Under the neck of a robot arm a 22 mm cable trunk arrives from a free loop and must be held before it splits up. Design the holder.

It hangs from a flat face underneath the neck, by two M5 threads 28 mm apart across the arm. Take the point midway between them as datum. The trunk runs vertically, 37 mm behind and 48 mm to the right of it. A bought block clamp grips it, centred 38 mm below the face: 44 wide, 16 high, 30 deep, with two M4 × 35 screws 32 mm apart that go through the block from behind. Its seat is 22 mm behind the datum.

Another bracket's foot begins 14 mm ahead of the threads; from 34 mm to the right of the datum it reaches back to 13 mm behind them. The neck's gear case stands 62 mm behind the datum, level with the clamp. The loop whips as the elbow swings; allow 100 N in any direction. Splash water. 1,500 a year.

The clamp needs an upright face and the neck a level one, so this is an angle in sheet metal: DC01 steel, 4 mm, cut by laser, bent, tapped and powder coated.

The foot is 48 mm wide and runs 32 mm forward from the clamp's seat, ending 4 mm short of the neighbouring bracket. A pull of 100 N, 38 mm below the face, bends the 48 × 4 mm root with 3.8 Nm, about 30 MPa. Acting 48 mm off to the side, it also twists the root, with about 20 MPa of shear.

Below the foot the plate widens to the right, out to 74 mm from the middle, to give the clamp its seat. It is 84 mm high. The M4 threads are cut straight into the sheet, which gives them nearly six turns. The gear case leaves 10 mm behind the clamp and 6 mm behind its screw heads, too little for a key. So the clamp must be closed round the trunk first, and the bracket then bolted up with it; to change the trunk, the bracket comes down again.

The left edge is folded back as a gusset, up to 33 mm deep, which stiffens the plate along its height. An 11 mm eye is cut in it. All bends have an inner radius of one thickness.

CAD program (CadQuery, mm):

```python
"""Elbow bracket. The origin lies in the neck's face, 22 mm behind the brief's datum; x runs to the right, y down and z forward."""

import cadquery as cq

CLAMP = (44, 16, 30)
CLAMP_EDGE = 6


def clamp_spots(centre, size=CLAMP):
    reach = size[0] / 2 - CLAMP_EDGE
    return [(centre[0] + reach, centre[1]), (centre[0] - reach, centre[1])]


SHEET = 4
KEEL_TAPS = [(x, y) for x in (244, 272) for y in (14, -14)]
HANGER_X, HANGER_FOOT, HANGER_HALF, HANGER_CLAMP_AT = 222, 32, 24, (48, 38)
GUSSET_SPAN, GUSSET_EYE, GUSSET_EYE_D = (22, 84), (42, 18.5), 11
GUSSET = [(GUSSET_SPAN[1], 14, 3), (60, 33, 14), (GUSSET_SPAN[0] + 5, 33, 12), (GUSSET_SPAN[0], 14, 6)]
HANGER_RIGHT = [(HANGER_HALF, 14, 4), (74, 22, 8), (74, GUSSET_SPAN[1], 8)]
HANGER_LEFT = [(-HANGER_HALF, GUSSET_SPAN[0], 2)]
GUSSET_BEND = -HANGER_HALF - 3
HANGER = [
    (HANGER_HALF, 0),
    *((x, y) for x, y, r in HANGER_RIGHT),
    *((GUSSET_BEND, y) for y in GUSSET_SPAN[::-1]),
    *((x, y) for x, y, r in HANGER_LEFT),
    (-HANGER_HALF, 0),
]
HANGER_FEET = [(y, x - HANGER_X) for x, y in KEEL_TAPS[:2]]

# The flat plate with its tapped holes
plate = (
    cq.Workplane("XY")
    .polyline(HANGER).close()
    .pushPoints(clamp_spots(HANGER_CLAMP_AT)).circle(4 / 2)
    .extrude(SHEET)
)
for x, y, r in HANGER_RIGHT + HANGER_LEFT:
    plate = plate.edges(cq.selectors.NearestToPointSelector((x, y, SHEET / 2))).fillet(r)
plate = plate.cut(
    cq.Workplane("XY").box(2 * HANGER_HALF + 12, 3 * SHEET, SHEET, centered=(True, False, False))
)

# The foot, bent up along the edge y = 0 at an inner radius of one thickness
foot = (
    cq.Workplane("YZ", origin=(-HANGER_HALF, 0, 0))
    .polyline([(0, 0), (3 * SHEET, 0), (3 * SHEET, SHEET), (SHEET, SHEET), (SHEET, HANGER_FOOT), (0, HANGER_FOOT)])
    .close()
    .extrude(2 * HANGER_HALF)
    .edges(cq.selectors.NearestToPointSelector((0, 0, 0))).fillet(2 * SHEET)
    .edges(cq.selectors.NearestToPointSelector((0, SHEET, SHEET))).fillet(SHEET)
    .cut(cq.Workplane("XZ").pushPoints(HANGER_FEET).circle(5.5 / 2).extrude(-SHEET))
)

# The bend between the plate and the gusset
bend = (
    cq.Workplane("YZ", origin=(GUSSET_BEND, 0, 0))
    .moveTo(sum(GUSSET_SPAN) / 2, SHEET / 2)
    .rect(GUSSET_SPAN[1] - GUSSET_SPAN[0], SHEET)
    .revolve(90, (0, -SHEET, 0), (-1, -SHEET, 0))
)

# The gusset with its eye
gusset = (
    cq.Workplane("YZ", origin=(GUSSET_BEND - 2 * SHEET, 0, 0))
    .polyline([*((u, -v) for u, v, r in GUSSET[::-1]), *((u, -SHEET) for u in GUSSET_SPAN[::-1])])
    .close()
    .pushPoints([(GUSSET_EYE[0], -GUSSET_EYE[1])]).circle(GUSSET_EYE_D / 2)
    .extrude(SHEET)
)
for u, v, r in GUSSET:
    gusset = gusset.edges(cq.selectors.NearestToPointSelector((GUSSET_BEND - 1.5 * SHEET, u, -v))).fillet(r)

result = plate.union(foot).union(bend).union(gusset)
```
